We need a pin for the knee of a wheeled robot leg, 400 a year. Two cheeks of the thigh hold it, each with a reamed 12 mm hole.

Starting from the outer face of the inboard cheek, the pin passes that cheek from 0 to 8 mm, a bearing to 16, a spacer to 23, a second bearing to 31 and the other cheek to 39. Both bearings have 12 mm bores. Their inner rings and the spacer must end up clamped between the cheeks, without play.

The shank puts up to 1,750 N across the pin and tilts the bearing pair with up to 12 Nm while it rocks. Outside each cheek there is a free space 25 mm across and 10 mm deep. Only a 2 mm plastic trim bounds it, which is fitted after the pin and comes off before the knee is taken apart. The workshop must be able to take the knee apart with hand tools and reuse the pin.

The bearings fix the diameter, so I first check that 12 mm is enough. The worse bearing carries 1,750/2 + 12/0.015 = 1,675 N, acting 8 mm from the middle of its cheek. That is 13.4 Nm, or about 82 MPa in the pin where the tapping drill has hollowed it, which is modest for C45.

It is turned from bar. The shank is induction-hardened and ground to 11.98 mm, so that it slides through bearings and cheeks and isn't scored when the knee is taken apart.

An 18 mm head, 3 mm thick, bears on the inboard cheek. On a plain shank it couldn't sit flat there: the grinding wheel leaves a radius in the corner under the head, and the pin has only 0.01 mm of room all round in the cheek's hole. The shank therefore has a relief groove right under the head, 2 mm wide and 0.3 mm deep with corner radii of at most 0.2 mm, turned before hardening. Those radii stay 0.1 mm clear of the hole's edge, and 6 mm of the cheek's 8 still hold the pin. The groove lies at the cheek's outer end, where the pin hardly bends; even the whole 13.4 Nm would put only about 93 MPa on its 11.38 mm core. The other end is tapped M6, 10.5 mm deep, for a screw and a wide washer. The shank is 38.4 mm long and so ends 0.6 mm inside the far cheek. The washer therefore pulls on the cheek, not on the pin, and clamps the rings. Two flats 15 mm apart on the head take a spanner while the screw is turned.

The model, in CadQuery:

```python
"""Knee pin."""

import cadquery as cq

LEAD_IN = 0.5
PITCH = {2.5: 0.45, 3: 0.5, 4: 0.7, 5: 0.8, 6: 1.0}
BEARINGS = {"6810": (50, 65, 7, 54), "7001": (12, 28, 8, 17.1)}  # bore, outside, width, inner ring

THIGH_HALF = 19.5
KNEE_PIN_L, KNEE_HEAD_D, KNEE_HEAD_T, KNEE_FLATS = 2 * THIGH_HALF - 0.6, 18, 3, 15
RELIEF_W, RELIEF_DEPTH, RELIEF_R = 2, 0.3, 0.2  # groove under the head, where the grinding wheel runs out; largest corner radius
TAP_D, TAP_DEPTH = 6, 10.5

PIN_R = BEARINGS["7001"][0] / 2 - 0.01
KNEE_PIN = [(PIN_R - LEAD_IN, KNEE_PIN_L), (PIN_R, KNEE_PIN_L - LEAD_IN), (PIN_R, RELIEF_W), (PIN_R - RELIEF_DEPTH, RELIEF_W),
            (PIN_R - RELIEF_DEPTH, 0), (KNEE_HEAD_D / 2, 0), (KNEE_HEAD_D / 2, -KNEE_HEAD_T)]

pin = (
    cq.Workplane("XZ")
    .polyline([(0, KNEE_PIN_L), *KNEE_PIN, (0, -KNEE_HEAD_T)])
    .close()
    .revolve(360, (0, 0), (0, 1))
    .edges("%CIRCLE")
    .edges(cq.selectors.RadiusNthSelector(1))
    .fillet(RELIEF_R)  # the groove's corners; only the tip's edge is smaller
)

# spanner flats
flats = (
    cq.Workplane("XY")
    .rarray(1, KNEE_FLATS + 4, 1, 2)
    .rect(KNEE_HEAD_D, 4)
    .extrude(-KNEE_HEAD_T)
)
pin = pin.cut(flats)

# tapped hole in the tip; the pilot drill goes three pitches deeper
result = (
    pin.copyWorkplane(cq.Workplane("XY", origin=(0, 0, KNEE_PIN_L)))
    .cboreHole(TAP_D - PITCH[TAP_D], TAP_D, TAP_DEPTH, TAP_DEPTH + 3 * PITCH[TAP_D])
)
```
